This barrel holds the wound stator of a servo motor, joins its two end shields and sheds 76 W to still air and the machine's plate; 10,000 are needed a year. Measured from the front joint face, the stator (118.2 mm across, 36 long) starts at 14 mm and the rear joint lies at 70. The shields enter 5 mm with spigots of 115.97 mm in front and 117.97 behind, carry O-rings, and each has four M5 screws on a 136 mm circle, 13° off the diagonals (counter-clockwise, seen from behind), reaching up to 13 mm in. Everything stays within 130 mm square, clear of 13 mm bolt heads at ±51.3 mm in the corners. The flat top takes a connector block with M4 screws at 50, ±11.5 across, and on its centreline an M4 earth screw at 40.5, a 4 mm stator pin at 47.5 and a 10 mm lead hole at 58. Peak torque is 15 N m, at up to 100 °C.

The outline is constant along the length, so I extrude it in 6063-T6 and saw it off: no draft, and fins for free. Each side has six grooves 4 mm wide and 4 deep; top and underside have two. The corners follow a 65 mm radius, which clears the bolt heads by 1 mm.

One stepped bore does the inside: 116 mm in front, 118 from the shoulder at 14 mm back. The larger bore takes both stator and rear spigot. A relief before the shoulder lets the stack seat squarely.

The stator is 0.2 mm oversize and goes in with the housing hot. At 100 °C about 0.07 mm of grip is left: 42 MPa of hoop stress in a 4.3 mm wall presses with 3 MPa, which holds roughly 330 N m at a friction of 0.15.

M5 threads run 14.5 mm deep at both ends. The earth screw gets a 9 mm spot face, kept free of paint.

CAD program (build123d, mm):

```python
"""Housing. z runs backward from the front joint face, and y is up.

The places named _AT count from the motor's flange face, FRONT_T ahead of that joint. The riser is the connector block on top.
"""

import math
from build123d import *

FRAME = 130
HALF = FRAME / 2
LUG = 42  # the corners are relieved from here on, for the mounting bolts
LUG_R = 3.5
GROOVES = (18, 24, 30)  # off the middle of each side; top and underside have the last only
GROOVE_W = 4
GROOVE_DEPTH = 4
FRAME_PCD = 136
FRAME_ANGLE = 58
FRONT_T = 18
HOUSING_L = 70
FRONT_BORE = 116
STATOR_BORE = 118
RELIEF = (2, 0.5)  # length and depth, before the stator's shoulder
FRAME_THREAD = 14.5
PIN_D = 4  # stands in the bore as a key, and clocks the stator on its way in
PIN_AT = 65.5  # the riser keeps it in
LEAD_HOLE = 10
LEAD_AT = 76
EARTH_AT = 58.5  # over the stator's key groove
EARTH_PAD = (9, 0.3)  # spot face, kept free of paint
RISER_AT = 68
RISER_SCREW_X = 11.5
STACK_AT = 32


def polar(radius, angle):
    return radius * math.cos(math.radians(angle)), radius * math.sin(math.radians(angle))


def lean(depth, angle):
    return depth * math.tan(math.radians(angle))


FRAME_SCREWS = [polar(FRAME_PCD / 2, FRAME_ANGLE + 90 * i) for i in range(4)]
RISER_SCREWS = [(-RISER_SCREW_X, 0), (RISER_SCREW_X, 0)]


def section(points):
    """A face to revolve about z, from corners (r, z) or (r, z, fillet)."""
    with BuildSketch() as face:
        with BuildLine():
            Polyline([p[:2] for p in points], close=True)
        make_face()
        for p in points:
            if len(p) == 3:
                fillet(face.vertices().sort_by_distance((p[0], p[1], 0))[0], p[2])
    return Plane.XZ * face.sketch


def frame_outline(finned=True):
    """The outline that housing and shields share: a cross over a circle, with cooling grooves."""
    with BuildSketch() as outline:
        RectangleRounded(FRAME, 2 * LUG, LUG_R)
        RectangleRounded(2 * LUG, FRAME, LUG_R)
        Circle(HALF - 0.01)
        fillet([v for v in outline.vertices() if abs(math.hypot(v.X, v.Y) - HALF) < 0.1], 1)
        if finned:
            with Locations([(x * HALF, y * g) for x in (1, -1) for y in (1, -1) for g in GROOVES]):
                RectangleRounded(2 * GROOVE_DEPTH, GROOVE_W, 1, mode=Mode.SUBTRACT)
            with Locations([(x * GROOVES[-1], y * HALF) for x in (1, -1) for y in (1, -1)]):
                RectangleRounded(GROOVE_W, 2 * GROOVE_DEPTH, 1, mode=Mode.SUBTRACT)
    return outline.sketch


SHOULDER = STACK_AT - FRONT_T
HOUSING_BORE = [(STATOR_BORE / 2 + 0.6, HOUSING_L), (STATOR_BORE / 2, HOUSING_L - 1), (STATOR_BORE / 2, SHOULDER + RELIEF[0]), (STATOR_BORE / 2 + RELIEF[1], SHOULDER + RELIEF[0] / 2),
                (STATOR_BORE / 2 + RELIEF[1], SHOULDER, RELIEF[1]), (FRONT_BORE / 2, SHOULDER), (FRONT_BORE / 2, 1), (FRONT_BORE / 2 + 0.6, 0)]


def tapped_hole(d, pitch, depth):
    """A blind thread from z = 0 down, at its major diameter, with the drilled hole beneath."""
    core, drilled = (d - pitch) / 2, depth + 2 * pitch
    with BuildPart() as hole:
        revolve(section([(0, 0), (d / 2, 0), (d / 2, -depth), (core, -depth), (core, -drilled), (0, -drilled - lean(core, 20))]), Axis.Z)
    return hole.part


def on_top(height, along):
    """A plane that faces up, with its y toward the front joint face."""
    return Plane((0, height, along), x_dir=(1, 0, 0), z_dir=(0, 1, 0))


with BuildPart() as housing:
    extrude(frame_outline(), HOUSING_L)
    # one stepped bore takes both spigots and stops the stator
    revolve(section([(0, HOUSING_L), *HOUSING_BORE, (0, 0)]), Axis.Z, mode=Mode.SUBTRACT)
    with Locations([Location((x, y, HOUSING_L)) for x, y in FRAME_SCREWS] + [Location((x, y, 0), (180, 0, 0)) for x, y in FRAME_SCREWS]):
        add(tapped_hole(5, 0.8, FRAME_THREAD), mode=Mode.SUBTRACT)
    # under the riser: lead hole, stator pin, earth screw and the riser's screws
    with BuildSketch(on_top(HALF, RISER_AT - FRONT_T)):
        with Locations((0, RISER_AT - LEAD_AT)):
            Circle(LEAD_HOLE / 2)
        with Locations((0, RISER_AT - PIN_AT)):
            Circle(PIN_D / 2)
        with Locations((0, RISER_AT - EARTH_AT), *RISER_SCREWS):
            Circle(2)
    extrude(amount=-12, mode=Mode.SUBTRACT)
    with Locations(on_top(HALF, EARTH_AT - FRONT_T)):
        Hole(EARTH_PAD[0] / 2, EARTH_PAD[1])

result = housing.part
```
